One spring contact takes a plug's neutral pin in a 16 A outlet and joins it to a bus. Depths run from the outlet's face, sideways distances from the pin's axis.
- Pin: 2 mm thick, 6 mm wide.
- Pull-out force: 3.3 to 20 N for this pin. A push of 20 N.
- Nothing live within 4 mm of the face.
- Cell: open to the rear, 6.8 mm across the pin's thickness and 9.2 mm along its width, of which 5.6 mm lie on one side of the pin's axis. On that side a step at 14.45 mm depth keeps the contact from being drawn forward. A 2 mm insulating plate closes it at 23.1 mm depth, and a rib on the plate backs the contact at 20.1 mm depth.
- Bus: flat copper 0.8 x 6.35 mm, on edge, running parallel to the pin's width. Its middle is 37.2 mm deep and 11 mm to one side. It is slid in lengthwise, then soldered.
- Two other buses of the same section and depth stand 4 mm off on that side and 3 mm off on the other. Keep 2.5 mm from both.
- 40,000 a year.

The bus is 11 mm off the pin's axis with another pole's bus in between, so the tail has to cross in front of it. It leaves the cell flat, passes the closing plate and jogs sideways at once, 3.6 mm ahead of the buses. The jog is 5 mm high. The tail is narrowest just before it, at 4.84 mm, and carries 16 / (4.84 × 0.91) = 3.6 A/mm² there. Beside the other bus the tail keeps 3.35 mm. An eye of 1.0 x 6.75 mm lets the bus slide through and holds it for soldering.

The whole contact is stamped in a progressive die from half-hard brass, 0.91 mm thick, then tinned. Bends have a 0.75 mm inside radius. The leaves stand 1.53 mm apart, so a 2 mm pin spreads them. I estimate 22 N per leaf, to be tested, which gives 8 to 18 N of pull at a friction of 0.18 to 0.4. Flared tips guide the pin and end 5 mm behind the face.

CAD program (CadQuery, mm):

```python
"""C19 neutral contact.

The origin lies on the pin's axis, 20.1 behind the outlet's face, and z points toward the face.
BUS_Y and TAIL_END are depths from the case's face, which lies 2 behind the outlet's.
"""

from math import cos, radians, sin, tan
import cadquery as cq


class Outlet:
    def __init__(self, pin, poles, turns, span, pinch):
        self.pin = pin  # width of the plug's pins
        self.poles = poles  # line, earth, neutral
        self.turns = turns  # of their contacts, which keep their tails apart
        self.span = span  # a contact's outside width
        self.pinch = pinch  # between its leaves, before their bends are rounded


C13 = Outlet(pin=4, poles=((-7, 2), (0, -2), (7, 2)), turns=(0, 180, 0), span=5.5, pinch=1.55)
C19 = Outlet(pin=6, poles=((-4, -6.5), (4, 0), (-4, 6.5)), turns=(180, 180, 0), span=6.5, pinch=1.4)
LINE, EARTH, NEUTRAL = range(3)
PROUD = 2
WELL = 21.5
FLOOR = 1.6
FRAME_BACK = PROUD - WELL - FLOOR
INSERT_T = 2
STRIP, STRIP_R, SEAT, ROOT, LEAF, FLARE, FLARE_ANGLE = 0.91, 0.75, 5.5, 0.8, 7, 1.8, 25  # the leaves end 5 behind the outlet's face
SUNK, HEEL_W, RELIEF, JOG = 3, 1.2, 1, 5  # the seats lie sunk in their cells: over 4 of creepage between the poles
CONTACT_Z = FRAME_BACK + SUNK
BUS_T = 0.8
BUS_W = 6.35
BUS_Y = 35.2
TAIL_END = 39.9
BUS_X = [x for x, _ in C13.poles]  # from the outlets' middle
EYE_PLAY = (0.1, 0.2)


def mirrored(half):
    """A whole line of points from its right half."""
    return [(-x, y) for x, y in reversed(half)] + half


def folded(line, thickness, radius, plane="XY"):
    """The section of a bent sheet, from the corners of its middle line."""
    middle = radius + thickness / 2
    corners = [cq.Vector(*point) for point in line]
    ways = [(b - a).normalized() for a, b in zip(corners, corners[1:])]

    # points of the middle line with their directions: three to each bend
    stations = [(corners[0], ways[0])]
    for corner, a, b in zip(corners[1:], ways, ways[1:]):
        bend = a.getAngle(b)
        reach = middle * tan(bend / 2)
        crown = corner + (b - a).normalized() * (middle * (1 / cos(bend / 2) - 1))
        stations += [(corner - a * reach, a), (crown, (a + b).normalized()), (corner + b * reach, b)]
    stations.append((corners[-1], ways[-1]))

    left, right = [[(p.x - side * way.y, p.y + side * way.x) for p, way in stations]
                   for side in (thickness / 2, -thickness / 2)]
    right.reverse()
    section = cq.Workplane(plane).moveTo(*left[0])
    for edge in (left, right):
        if edge is right:
            section = section.lineTo(*right[0])
        for i in range(1, len(edge) - 1, 3):
            section = section.lineTo(*edge[i]).threePointArc(edge[i + 1], edge[i + 2])
        section = section.lineTo(*edge[-1])
    return section.close()


def contact_edges(kind):
    """From a pin's axis: the free edges of its contact's walls, the end of their flats, and the back of the web."""
    low = -kind.pin / 2 - 0.4
    return low, 0.4 - low, 0.4 - low + STRIP_R + STRIP


def seat_line(kind):
    """The middle line of a contact's seat: two walls and the web between them."""
    low, _, high = contact_edges(kind)
    wall = (kind.span - STRIP) / 2
    return mirrored([(wall, high - STRIP / 2), (wall, low)])


def leaf_line(kind):
    """The middle line of a contact's right leaf: seat, root, pinch and flared tip."""
    root, pinch, z, flare = (kind.span - STRIP) / 2, (kind.pinch + STRIP) / 2, SEAT + ROOT + LEAF, radians(FLARE_ANGLE)
    return [(root, SEAT), (root, SEAT + ROOT), (pinch, z), (pinch + FLARE * sin(flare), z + FLARE * cos(flare))]


def eye(kind, pole):
    """Middle and size of the slot that the bus threads, in the tail's plane. Poles whose buses lie alike share one contact."""
    reaches = [(bus - x) * cos(radians(turn)) for bus, (x, _), turn in zip(BUS_X, kind.poles, kind.turns)]
    alike = [reach for reach in reaches if abs(reach - reaches[pole]) < 2]
    return ((min(alike) + max(alike)) / 2, -BUS_Y - CONTACT_Z), (max(alike) - min(alike) + BUS_T + 2 * EYE_PLAY[0], BUS_W + 2 * EYE_PLAY[1])


def tail_outline(kind, pole):
    """The tail runs on flat from the web, and jogs toward its bus behind the insert."""
    half, web, x = kind.span / 2, kind.span / 2 - STRIP_R - STRIP, eye(kind, pole)[0][0]
    jog, end = -SUNK - INSERT_T - 0.3, -TAIL_END - CONTACT_Z
    return [(web, 0), (web, -RELIEF), (half, -RELIEF), *[(half, jog), (x + half, jog)] * (x > 0), (x + half, end),
            (x - half, end), (x - half, jog - JOG), (-web, jog - JOG), (-web, 0)]


kind = C19
pole = NEUTRAL

(low, flat, high), (eye_at, eye_size) = contact_edges(kind), eye(kind, pole)
seat = folded(seat_line(kind), STRIP, STRIP_R).extrude(SEAT)
leaves = folded(leaf_line(kind), STRIP, STRIP_R, "XZ").extrude(-low, both=True).mirror("YZ", union=True)

# one corner of the seat runs on as a heel, and widens the current's way into the tail
heel = (
    folded(seat_line(kind), STRIP, STRIP_R)
    .extrude(-SUNK)
    .intersect(
        cq.Workplane("XY")
        .box(kind.span, high, SUNK, centered=False)
        .translate((-kind.span, flat - HEEL_W, -SUNK))
    )
)

tail = (
    cq.Workplane("XZ", origin=(0, high, 0))
    .polyline(tail_outline(kind, pole))
    .close()
    .moveTo(*eye_at)
    .rect(*eye_size)
    .extrude(STRIP)
)

result = seat.union(leaves).union(heel).union(tail)
```
